Liquid nitrogen at -196 °C fills this open vessel, which keeps four grid boxes, 14 mm across, submerged round a central collar of 44 mm diameter. Measured from the vessel's underside, the collar stands at 10 mm and must not shift; while the ethane is cooled, four 8 mm legs hang beside it, 26.3 mm from the axis and 90° apart, down to 20 mm. The vessel rests on a foam mat between four ribs whose faces lie 51.4 mm from the axis, may be 45 mm high, holds under 5 N in all, and 40 are needed a year.

Boxes and legs share the ring between collar and wall, 24 mm wide, so their places are set first. The four box seats stand 31.5 mm from the axis, 90° apart, and the legs hang midway between them. Each seat is a 20 mm column with a pocket of 14.5 mm, 6 mm deep. It tops out at 26 mm, which is 13 mm under the rim, so the boxes lie well below the nitrogen's surface.

The collar drops 3 mm into a socket of 44.6 mm in the raised middle. The outside is 102 mm, 0.4 mm clear of each rib, and 39 mm high. Wall and floor are 5 mm.

Columns, socket and pot come out in one piece by powder printing in PA12. Printed nylon is slightly porous, so all of it is sealed with epoxy paint. Two shallow notches, 22 mm wide, in the rim's inner edge serve for filling. How the paint stands repeated cooling is to be tested.

The model, in CadQuery:

```python
"""Nitrogen bath."""

import cadquery as cq

BATH_D, BATH_H, BATH_WALL, BATH_FLOOR = 102, 39, 5, 10
COLLAR_D = 44

shelf = BATH_H - 13
bath = (
    cq.Workplane("XY")
    .circle(BATH_D / 2)
    .extrude(BATH_H)
    .cut(cq.Workplane("XY", origin=(0, 0, BATH_WALL)).circle(BATH_D / 2 - BATH_WALL).extrude(BATH_H))
    .faces("<Z").edges().chamfer(1)
    .faces(">Z").edges().chamfer(0.8)
)
bath = bath.union(cq.Workplane("XY", origin=(0, 0, 1)).circle(COLLAR_D / 2 + 4).extrude(BATH_FLOOR + 2))

# seats of four grid boxes
seats = cq.Workplane("XY").polarArray(COLLAR_D / 2 + 9.5, -20, 360, 4).circle(10).extrude(shelf)
pockets = (
    cq.Workplane("XY", origin=(0, 0, shelf - 6))
    .polarArray(COLLAR_D / 2 + 9.5, -20, 360, 4)
    .circle(7.25)
    .extrude(6)
)
bath = bath.union(seats).cut(pockets)

bath = bath.cut(cq.Workplane("XY", origin=(0, 0, BATH_FLOOR)).circle((COLLAR_D + 0.6) / 2).extrude(BATH_H))

# filling notches
notches = (
    cq.Workplane("XY", origin=(0, 0, BATH_H - 4))
    .polarArray(BATH_D / 2 - BATH_WALL, 100, 360, 2)
    .rect(5, 22)
    .extrude(4)
)
bath = bath.cut(notches)

result = bath
```
